On the side of a hand-pumped press, one part must end the lever's swing both ways against 250 N at 275 mm from the shaft, and hold in a bearing housing whose 37 mm flange lies flush in the block's face; 300 are needed a year. The 16 mm shaft stands square to that face, and the lever's hub has two lugs round it, each 55° wide, at 8 to 13.5 mm radius and 0.5 to 8.5 mm off the face; measured from the horizontal toward the back and turning upward, they span 20° to 75° and 200° to 255° with the lever upright, then turn on by 85°. The block has M5 holes 20 mm before and behind the axis, 14 mm above and below it, and its free face reaches 22.5 mm above the axis, 23 mm below and 29 mm behind.

Two teeth opposite each other stop the hub with a pure couple, so the stop itself puts no side load on the shaft. In each half turn the lug takes 55° and the swing 85°, which leaves 40° for a tooth. They point straight forward and back.

The pull gives 250 N × 275 mm = 69 N m, or 3.1 kN on each tooth at 11.1 mm radius. At its root a tooth is 10.9 mm wide and 8 mm thick: 3.1 kN × 4.9 mm over 160 mm³ is 95 MPa, well inside S355. The shape is flat, so I laser-cut it from 8 mm plate and then countersink the four screw holes.

The teeth end on a 17.5 mm circle, 0.75 mm clear of the shaft. Their 2 mm root radii end just outside the lugs' 13.5 mm. The 32 mm window clears the hub and leaves 2.5 mm of the housing's flange covered all round. At 56 x 44 mm the plate stays on the free face.

CAD program (CadQuery, mm):

```python
"""Stop plate. Holds the shaft housing in. Its teeth end the lever's swing both ways, so that a hard pull at either end goes into the block and not into the pump.

Drawn lying down: the origin is on the shaft's axis at the block's face, X points to the back, Y up and Z away from the block.
"""

import math

import cadquery as cq

CLEARANCE = {4: 4.5, 5: 5.5, 6: 6.6, 8: 9, 10: 11, 14: 15}
PLATE_W = 56
PLATE_H = 44
PLATE_T = 8
PLATE_CORNER = 8
PLATE_WINDOW_D = 32
TEETH_AT = (0, 180)
TOOTH_ANGLE = 40
TOOTH_TIP_D = 17.5
TOOTH_ROOT_R = 2
PLATE_SCREW_M = 5
PLATE_SCREW_Y = 20
PLATE_SCREW_Z = 14
PLATE_SCREWS = [(y, z) for y in (-PLATE_SCREW_Y, PLATE_SCREW_Y) for z in (-PLATE_SCREW_Z, PLATE_SCREW_Z)]
COUNTERSINK_D = {4: 9, 5: 11.2}


def band(inner_d, outer_d, start, length):
    """The half section of a ring or groove."""
    return cq.Workplane("XZ").moveTo(inner_d / 2, start).rect((outer_d - inner_d) / 2, length, centered=False)


tooth = band(TOOTH_TIP_D, PLATE_H, 0, PLATE_T).revolve(TOOTH_ANGLE, (0, 0, 0), (0, 1, 0))
plate = (
    cq.Workplane("XY")
    .box(PLATE_W, PLATE_H, PLATE_T, centered=(True, True, False))
    .edges("|Z")
    .fillet(PLATE_CORNER)
    .faces(">Z")
    .workplane(origin=(0, 0, PLATE_T))
    .hole(PLATE_WINDOW_D)
)
for middle in TEETH_AT:
    plate = plate.union(tooth.rotate((0, 0, 0), (0, 0, 1), middle - TOOTH_ANGLE / 2))

plate = (
    plate.edges("|Z")
    .filter(lambda e: abs(math.hypot(e.Center().x, e.Center().y) - PLATE_WINDOW_D / 2) < 0.01)
    .fillet(TOOTH_ROOT_R)
)

result = (
    plate.faces(">Z")
    .workplane(origin=(0, 0, PLATE_T))
    .pushPoints(PLATE_SCREWS)
    .cskHole(CLEARANCE[PLATE_SCREW_M], COUNTERSINK_D[PLATE_SCREW_M], 90)
)
```
